An electric cylinder needs an end cap that guides and wipes its push rod and bolts to the customer's machine. Measure forwards from the barrel's square end face.

- Barrel: 54 mm square, with a 39.96 mm spigot 20 mm long, then a rubber ring 3 mm thick. A 2.5 mm vent leaves the spigot's top at 3 mm.
- Rod: 19.96 mm. With the rod in, a joint in it stands at 51.5 mm; slow homing brings it back to 50.5 mm. The wiper must not run over it.
- Bought parts to house: bush 20 × 23 × 20, wiper 20 × 30 × 5 with a lip 1 mm proud, breather plug 4 × 4.
- Machine: 35 d11 spigot.
- Four screws on a 38 mm square, heads 10 × 22 mm, M6 shanks 22 mm long, barrel threads 18 mm deep. Each head has a hexagon socket in its front end and behind it, from 4.5 to 16 mm deep, an M6 thread for the machine's bolts.
- Switch leads come forwards out of slots 5 to 10 mm either side of the middle of both side faces.
- About 110 N across the bush; 525 N along the axis through the screws.
- 500 a year.

Barrel socket, bush seat, wiper seat and spigot must be concentric, so they are turned; the outline is then milled. The stock is square 6061-T6 bar, anodised.

The socket is 23 mm deep, for the spigot and the rubber ring. The bush seat follows directly, then a short 21 mm lip and the wiper's 30 mm seat. The nose ends at 49.5 mm, so the wiper's lip reaches 50.5 mm: 1 mm behind the rod's joint in normal use, and just up to it at homing. The nose is 34.85 mm across for 12 mm, to suit 35 d11, then 34.2 mm, which leaves 2.1 mm round the wiper.

Screw seats 22.2 mm deep leave a 6.3 mm floor, so 15.7 mm of shank enters the 18 mm threads. Between seat and socket the wall is 1.6 mm.

Channels 4 mm deep carry the switch leads out into scallops in the side faces. The breather sits over the vent in a 1 mm notch.

The part in CadQuery (millimetres):

```python
"""Front cap."""

import math
import cadquery as cq

LEAD_IN = 0.5
EDGE = 0.3
REAMING = 0.1  # a side; the drill goes on a little beyond the reamer
SIDE = 54
CORNER = 6
SPIGOT_D = 40
SPIGOT_L = 20
ISO_SQUARE = 38  # ISO 15552 size 40: four M6 on this square at each end
ISO_HOLES = [(sx * ISO_SQUARE / 2, sy * ISO_SQUARE / 2) for sx, sy in ((1, 1), (-1, 1), (-1, -1), (1, -1))]
RIB = 5  # half the rib between two sensor slots
SIDE_FLAT = 11  # half the width of the faces between the corner lobes
VENT_D = 2.5
VENT_AT = 3
BUMPER_T = 3
SOCKET_L = SPIGOT_L + BUMPER_T
CAP_HEAD_L = 22
CAP_SEAT_D, CAP_SEAT_L = 10.5, CAP_HEAD_L + 0.2
FRONT_L = 28.5
NOSE_D, NOSE_L = 34.85, 12  # ISO 15552 spigot 35 d11
TIP_D, TIP_L = 34.2, 9
NOSE_END = FRONT_L + NOSE_L + TIP_L
SCALLOP_DEPTH = 4
SCALLOP_R = 4.1  # the corners take the cutter's radius
LOBE_AT, LOBE_R, LOBE_FROM = 14.5, 6, 12
RAMP_END, RAMP_ANGLE, CHANNEL_END = 16.5, 30, 15
TOP_STEP_FROM, TOP_STEP_DEPTH, TOP_STEP_HALF, TOP_STEP_R = 20, 0.5, 15, 4.1
BUSH_D = 23
BUSH_L = 20
WIPER_D = 30
WIPER_L = 5
NOSE_LIP_D = 21
BREATHER_D = 4
BREATHER_L = 4
BREATHER_NOTCH_W, BREATHER_NOTCH_DEPTH = 5.5, 1
METRIC = {2.5: (0.45, 2.9, 4.5, 2), 3: (0.5, 3.4, 5.5, 2.5), 4: (0.7, 4.5, 7, 3), 5: (0.8, 5.5, 8.5, 4), 6: (1, 6.6, 10, 5)}

face, floor, channel = SIDE / 2, SIDE / 2 - SCALLOP_DEPTH, SIDE_FLAT - RIB
ramp = SCALLOP_DEPTH / math.tan(math.radians(RAMP_ANGLE))


def front_lobes():
    """The front cap seen from the rod: four lobes, with a scallop in each side."""
    quarter = [(floor, SIDE_FLAT), (face, LOBE_AT), (face, face)]
    right = [(x, -y) for x, y in quarter[::-1]] + quarter
    left = [(-x, y) for x, y in right[::-1]]
    lobes = (
        cq.Workplane("XY", origin=(0, 0, LOBE_FROM))
        .polyline(right + left)
        .close()
        .extrude(FRONT_L - LOBE_FROM)
    )
    for at, radius in ((SIDE_FLAT, SCALLOP_R), (LOBE_AT, LOBE_R), (face, CORNER)):
        lobes = lobes.edges("|Z").filter(lambda e: abs(abs(e.Center().y) - at) < 0.01).fillet(radius)
    return lobes


cap = (
    cq.Workplane("XY")
    .rect(SIDE, SIDE)
    .extrude(LOBE_FROM)
    .edges("|Z")
    .fillet(CORNER)
    .faces("<Z")
    .edges()
    .chamfer(EDGE)
    .union(front_lobes())
)

# the barrel's middle ribs run on into the cap
ribs = cq.Workplane("XY", origin=(0, 0, LOBE_FROM)).rect(SIDE, 2 * RIB).extrude(RAMP_END - LOBE_FROM)
cap = cap.union(ribs)
for s in (1, -1):  # and end in a ramp
    cap = cap.cut(
        cq.Workplane("XZ")
        .polyline([(s * face, RAMP_END - ramp), (s * floor, RAMP_END), (s * face, RAMP_END)])
        .close()
        .extrude(RIB, both=True)
    )

for x in (floor, -face):  # the sensor slots run out
    cap = cap.cut(
        cq.Workplane("YZ", origin=(x, 0, 0))
        .pushPoints([(RIB + channel / 2, 0), (-RIB - channel / 2, 0)])
        .slot2D(2 * CHANNEL_END + channel, channel, 90)
        .extrude(SCALLOP_DEPTH)
    )

top_steps = (
    cq.Workplane("XY", origin=(0, 0, TOP_STEP_FROM))
    .pushPoints([(0, s * (face - TOP_STEP_DEPTH + TOP_STEP_R)) for s in (1, -1)])
    .slot2D(2 * TOP_STEP_HALF + 2 * TOP_STEP_R, 2 * TOP_STEP_R)
    .extrude(FRONT_L)
)
cap = cap.cut(top_steps)

nose = cq.Workplane("XY", origin=(0, 0, FRONT_L)).circle(NOSE_D / 2).extrude(NOSE_L)
tip = (
    cq.Workplane("XY", origin=(0, 0, FRONT_L + NOSE_L))
    .circle(TIP_D / 2)
    .extrude(TIP_L)
    .faces(">Z")
    .edges()
    .chamfer(1)
)
cap = cap.union(nose).union(tip)

# The room inside the turned bore; a chamfer at either end opens outwards.
bore = (
    cq.Workplane("XZ")
    .polyline([
        (0, 0),
        (SPIGOT_D / 2 + LEAD_IN, 0),
        (SPIGOT_D / 2, LEAD_IN),
        (SPIGOT_D / 2, SOCKET_L),
        (BUSH_D / 2 + LEAD_IN, SOCKET_L),
        (BUSH_D / 2, SOCKET_L + LEAD_IN),
        (BUSH_D / 2, SOCKET_L + BUSH_L),
        (NOSE_LIP_D / 2, SOCKET_L + BUSH_L),
        (NOSE_LIP_D / 2, NOSE_END - WIPER_L),
        (WIPER_D / 2, NOSE_END - WIPER_L),
        (WIPER_D / 2, NOSE_END - EDGE),
        (WIPER_D / 2 + EDGE, NOSE_END),
        (0, NOSE_END),
    ])
    .close()
    .revolve(360, (0, 0, 0), (0, 1, 0))
)
cap = cap.cut(bore)

cap = (
    cap.copyWorkplane(cq.Workplane("XY", origin=(0, 0, FRONT_L)))
    .pushPoints(ISO_HOLES)
    .cboreHole(METRIC[6][1], CAP_SEAT_D, CAP_SEAT_L)
)

# the breather lies in a notch that opens to the barrel
notch = (
    cq.Workplane("ZX", origin=(0, face, 0))
    .slot2D(2 * VENT_AT + BREATHER_NOTCH_W, BREATHER_NOTCH_W)
    .extrude(-BREATHER_NOTCH_DEPTH)
)
cap = (
    cap.cut(notch)
    .copyWorkplane(cq.Workplane("ZX", origin=(0, face - BREATHER_NOTCH_DEPTH, 0)))
    .pushPoints([(VENT_AT, 0)])
    .cboreHole(VENT_D, BREATHER_D, BREATHER_L, face / 2)
    .pushPoints([(VENT_AT, 0)])
    .circle(BREATHER_D / 2 - REAMING)
    .cutBlind(-(BREATHER_L + LEAD_IN))
)

result = cap
```
